- Closes the back of a benchtop spin coater and holds its mains inlet and vacuum port. Cord and hose are pushed in by hand.
- Positions (x,z) in mm, from the middle of the case's lower rear edge, x to the right as seen from the machine's front.
- The case is 255 wide with long edges of R20. Its deck's top is at z 178.5; two lid hinges lie on the deck and reach out rearward over the panel.
- M3 threads for it: base (±45,12); hood (±113.5,86) and (±74,161). The hood's are in welded parts, so their places vary a little.
- IEC C14 inlet: cut-out 47.5×27.5 at (91,33), M3 screws at (91,13) and (91,53).
- Vacuum union: M12 bulkhead thread at (-91,11).
- Mains inside: an earth lead ends on an M4 stud on the inner face at (50,66).
- Fume hood with solvent vapour, 10 to 35 °C.
- 300 a year.

Everything this panel joins lies in one plane, so it is a flat laser-cut sheet without a bend. Steel of 1.5 mm holds inlet and port against a hand's push and lets the earth stud be welded on. Powder coating protects it from rust.

The outline follows the case, 255 mm wide with corners of R20. It stops at 177.5 mm, 1 mm under the hinge leaves, which keeps the panel from lifting them off the deck. The play in its screw holes lets the panel sit 0.5 mm high: with a gap of only 0.2 mm it would lift the leaves by 0.3 mm. The gap of 1 mm leaves 0.5 mm for the error of the hood's welded threads.

Six holes of 4 mm take the M3 screws. That is 0.5 mm of play all round, which absorbs the error of threads in welded parts.

The inlet's own screws need threads in the panel, and 1.5 mm of sheet would give M3 only three turns. Their holes are therefore 4.2 mm, for clinch nuts. The port's hole is 12.4 mm, an easy fit for its M12 thread.

The model, in CadQuery:

```python
"""Rear panel. Origin: the middle of its outer face's lower edge. The constants' heights count from the bench, FOOT_H lower."""

import cadquery as cq

WIDTH = 255
HEIGHT = 199
EDGE_R = 20  # the four long edges
FOOT_H = 9
DECK_Z = 187.5
STEEL_T = 1.5  # the panel's sheet
HOOD_T = 2  # the hood's sheet
LIP_SCREW_X, LIP_SCREW_Z = 45, 21
TAB_NUT = 12
REAR_TAB_Z = 95
RAIL_SCREW_Z = 170
WIDE_M3 = 4  # clearance hole over a thread that is welded in
CLINCH_HOLE = 4.2  # M3 clinch nuts
HINGE_X = 74
HINGE_GAP = 1  # from the panel's top up to the hinge leaves; more than the play in the screw holes
INLET_X, INLET_Z = 91, 42
INLET_CUT_W, INLET_CUT_H = 47.5, 27.5  # IEC 60320 C14 with fuse and switch
INLET_SCREW_PITCH = 40
PORT_X, PORT_Z = -91, 20
PORT_THREAD = 12
WALL_X = WIDTH / 2 - HOOD_T
REAR_SCREWS = [(s * x, z) for x, z in ((LIP_SCREW_X, LIP_SCREW_Z), (WALL_X - TAB_NUT, REAR_TAB_Z), (HINGE_X, RAIL_SCREW_Z)) for s in (-1, 1)]
INLET_SCREWS = [(INLET_X, INLET_Z + s * INLET_SCREW_PITCH / 2) for s in (-1, 1)]


def case_section(inset=0):
    """The case seen from the front."""
    return (
        cq.Sketch()
        .push([(0, (FOOT_H + HEIGHT) / 2)])
        .rect(WIDTH - 2 * inset, HEIGHT - FOOT_H - 2 * inset)
        .reset()
        .vertices()
        .fillet(EDGE_R - inset)
        .reset()
    )


def rear_plane():
    return cq.Workplane("XZ", origin=(0, 0, -FOOT_H))


below_hinge = rear_plane().rect(2 * WIDTH, 2 * (DECK_Z - HINGE_GAP)).extrude(STEEL_T)
inlet = (
    rear_plane()
    .moveTo(INLET_X, INLET_Z)
    .rect(INLET_CUT_W, INLET_CUT_H)
    .extrude(STEEL_T)
    .edges("|Y")
    .fillet(2)
)
holes = (
    rear_plane()
    .pushPoints(INLET_SCREWS)
    .circle(CLINCH_HOLE / 2)
    .pushPoints([(PORT_X, PORT_Z)])
    .circle(PORT_THREAD / 2 + 0.2)
    .pushPoints(REAR_SCREWS)
    .circle(WIDE_M3 / 2)
    .extrude(STEEL_T)
)

panel = (
    rear_plane()
    .placeSketch(case_section())
    .extrude(STEEL_T)
    .intersect(below_hinge)
    .cut(inlet)
    .cut(holes)
)

result = panel
```
